Halfway up a tall linen cabinet, one shelf holds the two sides together while the case is lifted, and carries 100 N of towels with at most 1.5 mm of sag. The sides' inner faces are 332 mm apart. Measured from the cabinet's front, each has 6 x 25 mm dowels at 69, 165 and 261 mm, and connector bolts at 101 and 229 mm, all at one height. The bolts take 15 x 9 mm cams, centred 34 mm from the side's face, with the bolt's axis 6 mm from the cam's outer face. Door fittings reach back to 20 mm and the back panel starts at 318 mm. The air is steamy, the front edge is seen and touched, and 3,000 are needed a year.

This shelf is a tie as well as a shelf, so its ends carry two kinds of joint: dowels that locate it and take the weight, and cams that pull the sides tight.

Oak-faced, moisture-resistant MDF 12 mm thick is stiff enough: 5 x 100 x 332³ / (384 x 2,500 x 42,480) = 0.45 mm, or about 0.9 mm if creep doubles it. The thickness also puts the bolts' axis, 6 mm from the underside, at mid-board in line with the dowels.

The cams go in from below, where they are hidden. Their bores are 9.5 mm deep and leave 2.5 mm under the upper face. The 8 mm bolt passages leave only 2 mm above and below, the shelf's weak spot.

The outline is routed, with rounded front corners. The core is 1 mm smaller at the front and both ends for an oak edge band. Banded, the shelf runs from 21 to 317 mm, clear of the door fittings and the back.

The model, in CadQuery:

```python
"""Fixed shelf, without its edge band.

Origin: on the underside, midway between the sides, at the banded front edge, 21 mm behind the cabinet's front; y runs to the rear, z up.
"""

import cadquery as cq

INSIDE_W = 332
DEPTH = 330
BAND = 1
PANEL_T = 6
PLAY = 0.5
DOWEL_D = 6
DOWEL_DEEP = 13.5
BACK_Y = 321  # middle of the back panel's thickness, from the cabinet's front
BOARD_DOWELS = (-96, 0, 96)  # from the middle of the side
CAM_D = 15
SHELF_CAM_H, SHELF_CAM_AXIS, SHELF_CAMS = 9, 6, (-64, 64)  # the low cam for a board of 12, under the fixed shelf
LONG_BOLT = 34
BOLT_PASSAGE = 8
SHELF_T, SHELF_FRONT, SHELF_CORNER = 12, 21, 12
SHELF_D = BACK_Y - PANEL_T / 2 - 1 - SHELF_FRONT
LEFT = -1
RIGHT = 1

SHELF_DOWEL_HOLES = [(DEPTH / 2 + y - SHELF_FRONT, SHELF_T / 2) for y in BOARD_DOWELS]
SHELF_JOINTS = [(hand, DEPTH / 2 + y - SHELF_FRONT) for hand in (LEFT, RIGHT) for y in SHELF_CAMS]
SHELF_CAM_BORES = [(hand * (INSIDE_W / 2 - LONG_BOLT), y) for hand, y in SHELF_JOINTS]
SHELF_PASSAGES = [(DEPTH / 2 + y - SHELF_FRONT, SHELF_CAM_AXIS) for y in SHELF_CAMS]

board = (
    cq.Workplane("XY", origin=(0, BAND, 0))
    .box(INSIDE_W - 2 * BAND, SHELF_D - BAND, SHELF_T, centered=(True, False, False))
    .edges("|Z")
    .edges("<Y")
    .fillet(SHELF_CORNER - BAND)
)

cams = cq.Workplane("XY").pushPoints(SHELF_CAM_BORES).circle(CAM_D / 2).extrude(SHELF_CAM_H + PLAY)
board = board.cut(cams)

for hand in (LEFT, RIGHT):
    end = cq.Workplane("YZ", origin=(hand * INSIDE_W / 2, 0, 0))
    dowels = end.pushPoints(SHELF_DOWEL_HOLES).circle(DOWEL_D / 2).extrude(-hand * DOWEL_DEEP)
    passages = end.pushPoints(SHELF_PASSAGES).circle(BOLT_PASSAGE / 2).extrude(-hand * (LONG_BOLT - CAM_D / 4))
    board = board.cut(dowels).cut(passages)

result = board
```
